- Carries the tilt drive of a robot's wrist along the inside of the forearm.
- Between two hollow steel end pieces, whose shoulders lie 825 mm apart. Each has a spigot 22.53 mm across and 30 mm long that enters the tube. Their outsides will follow the tube's.
- A 15 mm shaft turns inside at another speed and must not touch.
- At assembly, a bearing with a 30 mm bore slides over the whole tube from the rear.
- Torque: 72 N m at peak, either way. Twist over the length: at most 1.5°.
- Speed: about 230 rpm. Dry inside the forearm.
- 500 a year.

The bearing that has to slide over it caps the outside below 30 mm, and the twist limit asks for as much of that as possible. Precision tube of 28 × 22 mm twists by 72,000 × 825 / (80,000 × 37,300) = 0.020 rad, or 1.1°. A 25 × 21 mm tube would twist by 2.2°.

The 22 mm bore leaves 3.5 mm all round the inner shaft.

Each end is reamed to 22.5 mm, 31 mm deep, so the spigots press in with 0.03 mm of interference and line the pieces up before they are welded. Even in the reamed wall, the shear stress is only 29 MPa at peak torque.

S355 welds well. Sawing and reaming are all the tube needs; truth of running comes later, when the welded assembly is straightened and the end pieces are ground between centres.

CAD program (OpenSCAD, mm):

```openscad
// Drive tube.

$fn = 96;
eps = 0.01;

LEAD_IN = 0.6;
DRILL_POINT = tan(20);

TUBE_ENDS = [215, 1040];
TUBE_D = 28;
TUBE_BORE = 22;
TUBE_SOCKET = 22.5;
TUBE_SPIGOT = 30;

// A reamed hole, open at z = 0 and going up, with the deeper drilled hole under it.
module ream(size, depth) {
    r = size / 2;
    drill_r = (size - (size <= 13 ? 0.2 : 0.25)) / 2;
    deep = depth + 2;
    rotate_extrude()
        polygon([
            [0, -eps],
            [r + LEAD_IN + eps, -eps],
            [r, LEAD_IN],
            [r, depth],
            [drill_r, depth],
            [drill_r, deep],
            [0, deep + drill_r * DRILL_POINT]
        ]);
}

module socket() {
    ream(TUBE_SOCKET, TUBE_SPIGOT + 1);
}

module tube() {
    length = TUBE_ENDS[1] - TUBE_ENDS[0];
    difference() {
        translate([0, 0, TUBE_ENDS[0]])
            cylinder(d = TUBE_D, h = length);
        translate([0, 0, TUBE_ENDS[0] - eps])
            cylinder(d = TUBE_BORE, h = length + 2 * eps);
        translate([0, 0, TUBE_ENDS[0]])
            socket();
        translate([0, 0, TUBE_ENDS[1]])
            mirror([0, 0, 1])
                socket();
    }
}

tube();
```
